Behind a robot base's rear panel, one carrier must hold the encoder backup cells, a circuit board and a 20-pole cable socket, and draw out with the panel through an opening 90 mm wide and 112 mm high. Measured from the panel's inner face and the opening's sill and centre line, two M3 screws come through the panel 22 mm to each side, 16 mm up, and a motor limits the depth to 109 mm. Between 62 and 72 mm in, a block 62 mm wide hangs over the centre line, down to 77 mm above the sill.

The cell holder is 58 x 72 mm with two M3 screws 36 mm apart along the depth. The board is 38 x 84 mm with M3 points at 26 x 72 mm, and with its plugs reaches 17 mm above its carrier. The socket, 12 x 45 x 24 mm with a 12 mm long screw ear behind it, stands upright on two M3 screws 32 mm apart. The board's screen is earthed through its mounts. The socket carries the motors' 220 V, so the carrier must be earthed too, from the painted rear panel, which has an earth lead. The air is dry, the load is under 0.2 kg, and 600 are needed a year.

The contents are light, so the sheet only has to hold pressed-in nuts and standoffs and stay flat: 1.5 mm DC01, laser-cut and bent. Zinc plating keeps it conductive, so the standoffs earth the board; paint would not. The tray takes its own earth from the panel through the lip, so the panel's inner face must be kept free of paint there.

The floor is 84 mm wide, 3 mm inside the opening on each side, and 106.5 mm deep. That takes board and holder one behind the other. A 19 mm lip at the rear meets the panel and carries its two screws.

The socket does not fit on the floor as well, so it goes above. A 28 mm wide wall bends up from one side to 70 mm and holds it clear of the board's plugs and 3.5 mm under the hanging block. Notches 2 mm wide at each side of this wall run 3.5 mm in from the edge. The bend starts 3 mm in, so the sheet does not tear there. All threaded points are 4.2 mm holes for pressed hardware, since 1.5 mm is too thin for a useful M3 thread.

The part in build123d (millimetres):

```python
"""Battery tray, in the robot's coordinates: the panel's inner face is x = 148.5, the opening's sill z = 20 and its centre line y = 0. The depth runs toward -x, and z points up."""

from collections import namedtuple
from build123d import *

FRONT = (-1, 0, 0)
REAR = (1, 0, 0)
FAR = (0, 1, 0)
CUT = Mode.SUBTRACT
PITCH = {3: 0.5, 4: 0.7, 5: 0.8, 6: 1.0, 8: 1.25, 10: 1.5, 12: 1.75, 32: 1.5}
LEAD_IN = 0.5
Holes = namedtuple("Holes", "at way d depth kind")  # kind: drill, flat (a counterbore), seat (bored, with a lead-in), and ream or tap, blind or through


def both_sides(*points):
    return [(x, side * y, z) for x, y, z in points for side in (1, -1)]


SHEET = 1.5
BASE_REAR = 150 - SHEET
CLINCH_HOLE = 4.2
TRAY_Z, TRAY_FRONT, TRAY_WIDTH, TRAY_LIP = 24, 42, 84, 43
TRAY_SCREWS = both_sides((BASE_REAR, 22, 36))
TRAY_WALL_X, TRAY_WALL_TOP, TRAY_RELIEF = (83, 111), 94, (2, 3.5)  # the bent-up wall that carries the harness socket
HARNESS_X, HARNESS_Z, HARNESS_SCREWS = 90, 71, 32  # the middle between its two screws, and their distance
HARNESS_HOLES = Holes([(HARNESS_X, TRAY_WIDTH / 2 - SHEET, HARNESS_Z + k * HARNESS_SCREWS / 2) for k in (1, -1)], FAR, CLINCH_HOLE, SHEET, "drill")
HOLDER_X = 111
HOLDER_SCREWS = (-18, 18)
JUNCTION_X = 61.5
JUNCTION_HOLES = [(x, y) for x in (-13, 13) for y in (-36, 36)]


def disc(d, z0, z1, at=((0, 0),), mode=Mode.ADD):
    with Locations(*[(p[0], p[1], (z0 + z1) / 2) for p in at]):
        Cylinder(d / 2, abs(z1 - z0), mode=mode)


def slab(size, z0, z1, at=(0, 0), r=0.0, mode=Mode.ADD):
    with BuildSketch(Plane.XY.offset(z0)) as section:
        with Locations(at):
            RectangleRounded(*size[:2], r) if r else Rectangle(*size[:2])
    extrude(section.sketch, z1 - z0, mode=mode)


def drill(*sets):
    """Cuts sets of holes; a blind thread has three pitches of core hole under it."""
    for holes in sets:
        with Locations(*[Plane(p, z_dir=holes.way) for p in holes.at]):
            Cylinder(holes.d / 2, holes.depth, align=(Align.CENTER, Align.CENTER, Align.MIN), mode=CUT)
            if holes.kind == "tap":
                pitch = PITCH[holes.d]
                Cylinder((holes.d - pitch) / 2, holes.depth + 3 * pitch, align=(Align.CENTER, Align.CENTER, Align.MIN), mode=CUT)
        if holes.kind == "seat":
            countersink(holes)


def countersink(holes, size=LEAD_IN):
    with Locations(*[Plane(p, z_dir=holes.way) for p in holes.at]):
        Cone(holes.d / 2 + size, holes.d / 2, size, align=(Align.CENTER, Align.CENTER, Align.MIN), mode=CUT)


def bent_section(plane, thickness, *corners):
    """The section of a bent sheet from the corners of its middle line; inside radii are one thickness."""
    with BuildSketch(plane) as section:
        with BuildLine():
            FilletPolyline(*corners, radius=1.5 * thickness)
        trace(line_width=thickness)
    return section.sketch


with BuildPart() as tray:
    x, z, edge, (front, rear) = BASE_REAR - SHEET / 2, TRAY_Z + SHEET / 2, TRAY_WIDTH / 2, TRAY_WALL_X
    extrude(bent_section(Plane.XZ, SHEET, (TRAY_FRONT, z), (x, z), (x, TRAY_LIP)), edge, both=True)
    slab((rear - front + 2 * TRAY_RELIEF[0], 2 * TRAY_RELIEF[1]), TRAY_Z, TRAY_Z + SHEET, ((front + rear) / 2, edge), mode=CUT)
    wall = bent_section(Plane.YZ.offset(front), SHEET, (edge - TRAY_RELIEF[1], z), (edge - SHEET / 2, z), (edge - SHEET / 2, TRAY_WALL_TOP))
    extrude(wall, rear - front, dir=REAR)
    disc(CLINCH_HOLE, TRAY_Z, TRAY_Z + SHEET, [(HOLDER_X + x, 0) for x in HOLDER_SCREWS], CUT)
    disc(CLINCH_HOLE, TRAY_Z, TRAY_Z + SHEET, [(JUNCTION_X + x, y) for x, y in JUNCTION_HOLES], CUT)
    drill(Holes(TRAY_SCREWS, FRONT, CLINCH_HOLE, SHEET, "drill"), HARNESS_HOLES)

result = tray.part
```
